- 371 of these fill every inner place in a silent timing chain: 185.5 million a year.
- Datum: midpoint between two pin axes, x along the chain, y towards the sprocket.
- Pins: 2.414 to 2.420 mm in diameter, at x = ±3.175 mm when taut. The plate must swing 21.2° on them.
- Sprockets: 17 and 34 teeth, 6.35 mm pitch. They seat the plate's two outer flanks, which enclose 60° and lie 2.55 mm from the pin axes. Roots are 4.3 mm inside the pitch circle.
- A sprocket tooth, with R0.5 corners, also rises between the pins to y = 0.88 mm.
- Seven plates stack in 7.32 mm and need side play.
- The next plate in the same layer is centred 12.7 mm away.
- A blade slides on the back, at most at y = −3.2 mm.
- Load: up to 356 N pulsating on one plate, and 2,575 N without breaking, a quarter of the chain's rated 10,300 N.
- Hot engine oil, 130 °C.

Seven plates in 7.32 mm gives 1.0 mm strip with 0.32 mm of total play. The material is C45, stamped in a progressive die and tempered to 50 HRC. Holes and flanks are shaved, because they locate the chain on the sprocket, and the arch, because cracks would start from a rough edge there.

The holes are 2.50 mm, so the plate turns freely. They stand 6.27 mm apart, closer than the pins by the 0.08 mm of play, so the plate bears at the pitch.

The tips end at y = 3.9 mm, about 0.4 mm short of the roots. The arch has R1.0 and its crown at y = 0.6 mm, which clears the tooth by 0.28 mm there. With the flat back at −2.8 mm, the section over the arch is 3.4 mm high and 1.1 mm off the line of pull. At 356 N its edge sees 356/3.4 + 356 × 1.1/1.93 ≈ 308 MPa.

The narrowest web, between hole and arch, is 1.27 mm. I expect tearing to start there, at an estimated 2.65 kN, only 3% above the 2,575 N needed, to be proved by a pull test.

CAD program (CadQuery, mm):

```python
"""Toothed plate."""

from math import radians, sin, tan
import cadquery as cq

PITCH = 6.35
THICKNESS = 1.0
BACK = 2.8              # pin line to the plate's back
TIP = 3.9               # pin line to the tooth tips
FLANK = 2.55            # pin centre to each straight flank
FLANK_ANGLE = 30
SHOULDER_R = 2.5
EDGE_R = 0.15           # from the die and the barrel
PIN_D = 2.42
ARCH = 0.6              # pin line to the crown of the arch, which takes the sprocket's tooth
RUNNING_HOLE = 2.5      # turns on the pin
RUNNING_SPAN = PITCH - (RUNNING_HOLE - PIN_D)   # every plate bears at the pitch and takes its share of the pull


def mirrored(half):
    """Corners (x, y, radius) of a symmetric plate, from those at x >= 0. The teeth point to +y."""
    return half + [(-x, y, r) for x, y, r in reversed(half) if x]


SLOPE = tan(radians(FLANK_ANGLE))
POINT_Y = FLANK / sin(radians(FLANK_ANGLE))     # where a tooth's flanks would meet, in line with its pin
CROTCH_Y = POINT_Y - PITCH / 2 / SLOPE          # and where the two inner flanks would
SETBACK = 1 / sin(radians(FLANK_ANGLE)) - 1     # of such a point, for each millimetre of its radius
TIP_R, ARCH_R = (POINT_Y - TIP) / SETBACK, (ARCH - CROTCH_Y) / SETBACK
SHOULDER = (PITCH / 2 + (POINT_Y + BACK) * SLOPE, -BACK, SHOULDER_R)
TOOTHED_CORNERS = mirrored([SHOULDER, (PITCH / 2, POINT_Y, TIP_R), (0, CROTCH_Y, ARCH_R)])

part = (
    cq.Workplane("XY")
    .polyline([(x, y) for x, y, _ in TOOTHED_CORNERS])
    .close()
    .extrude(THICKNESS / 2, both=True)
)
for x, y, radius in TOOTHED_CORNERS:
    part = part.edges(cq.selectors.NearestToPointSelector((x, y, 0))).fillet(radius)

result = (
    part.faces("|Z").edges().fillet(EDGE_R)
    .faces(">Z").workplane(origin=(0, 0, 0))
    .rarray(RUNNING_SPAN, 1, 2, 1)
    .hole(RUNNING_HOLE)
)
```
